- Joins one leg of a drone to its landing skid. Needed: 1,200 a year, four on each drone.
- Datum: on the skid's axis below the leg; z up along the leg, y along the skid.
- Skid: 30 mm tube that passes through, with a 3.4 mm cross hole along x at z = 0.
- Leg: 20 mm tube, square to the skid, starting at z = 15.5, with a 3.4 mm cross hole along x at z = 48.
- The leg leans 20° from upright, across the skid. The skid's axis runs 20.5 mm above the floor, on rubber ends; this part must not touch the floor.
- Load: 74 N standing. In landing, a 30 kg drone sinking at 1 m/s may come down on this leg first.
- Grass, grit and rain.
- A bent leg or skid must be replaceable.

Landing on one leg tries to lever it out of the skid, so each tube gets a long hold: 36 mm along the skid and a neck that ends 68 mm from the skid's axis and holds 52.5 mm of the leg. I mould the tee in PA6-GF30, which takes knocks and doesn't rust. Moulded solid it would be up to 35 mm thick, with sinks and voids, so side cores form both seats up to 1 mm small. I drill them out afterwards in a jig to 30.1 and 20.1 mm, so both tubes slide in with 0.1 mm of play.

The ring is 35 mm outside and the neck 25, which leaves walls of about 2.45 mm round both tubes. The floor limits the ring: with its axis at 20.5 mm, a radius of 17.5 leaves 3 mm.

One M3 bolt crosses each tube, so either can be changed with hand tools. Small flat pads on the round outside give the heads and nuts a square seat. How hard a landing the neck survives has to be tested.

The part in build123d (millimetres):

```python
"""Skid tee."""

from collections import namedtuple
from math import radians, tan
from build123d import *

Bore = namedtuple("Bore", "at along d depth tapped", defaults=[False])
UP, DOWN = (0, 0, 1), (0, 0, -1)
BOTH = (1, -1)
M3_CLEAR = 3.4
SLIP = 0.1  # a tube's play in its socket


def slope(angle):
    return tan(radians(angle))


SKID_D = 30
LOWER_LEG_D = 20
TEE_RING_D, TEE_HALF, TEE_NECK_D, TEE_H, TEE_BOLT_S = 35, 18, 25, 68, 48
TEE_RING_PAD, TEE_NECK_PAD = 17.6, 12.6


def rod(at, along, d, length):
    return Solid.make_cylinder(d / 2, length, Plane(at, z_dir=along))


def taper(at, along, d, length, draft):
    """A round boss or core pin that narrows from d by its draft."""
    return Solid.make_cone(d / 2, d / 2 - length * slope(draft), length, Plane(at, z_dir=along))


def drill(bores):
    add([rod(b.at, b.along, b.d, b.depth) for b in bores], mode=Mode.SUBTRACT)


def cross_hole(centre, along, half, d=M3_CLEAR):
    return Bore(Vector(centre) - Vector(along) * half, along, d, 2 * half)


def bolt_pads(centre, along, half):
    """Flat seats for the head and the nut of a cross bolt."""
    add([taper(centre, Vector(along) * s, 9, half, 2) for s in BOTH])


ALONG_X, ALONG_Y = (1, 0, 0), (0, 1, 0)
TEE_SEATS = [cross_hole((0, 0, 0), ALONG_Y, TEE_HALF, SKID_D + SLIP), Bore((0, 0, TEE_H), DOWN, LOWER_LEG_D + SLIP, TEE_H - 8)]
TEE_HOLES = [cross_hole((0, 0, 0), ALONG_X, TEE_RING_PAD), cross_hole((0, 0, TEE_BOLT_S), ALONG_X, TEE_NECK_PAD)]
sized = True

with BuildPart() as tee:
    Cylinder(TEE_RING_D / 2, 2 * TEE_HALF, rotation=(90, 0, -90))
    chamfer(tee.edges().filter_by(GeomType.CIRCLE), 1)
    add(rod((0, 0, 0), UP, TEE_NECK_D, TEE_H))
    chamfer(tee.edges().sort_by(Axis.Z)[-1], 1)
    bolt_pads((0, 0, 0), ALONG_X, TEE_RING_PAD)
    bolt_pads((0, 0, TEE_BOLT_S), ALONG_X, TEE_NECK_PAD)
    if sized:
        drill(TEE_SEATS)
        drill(TEE_HOLES)

result = tee.part
```
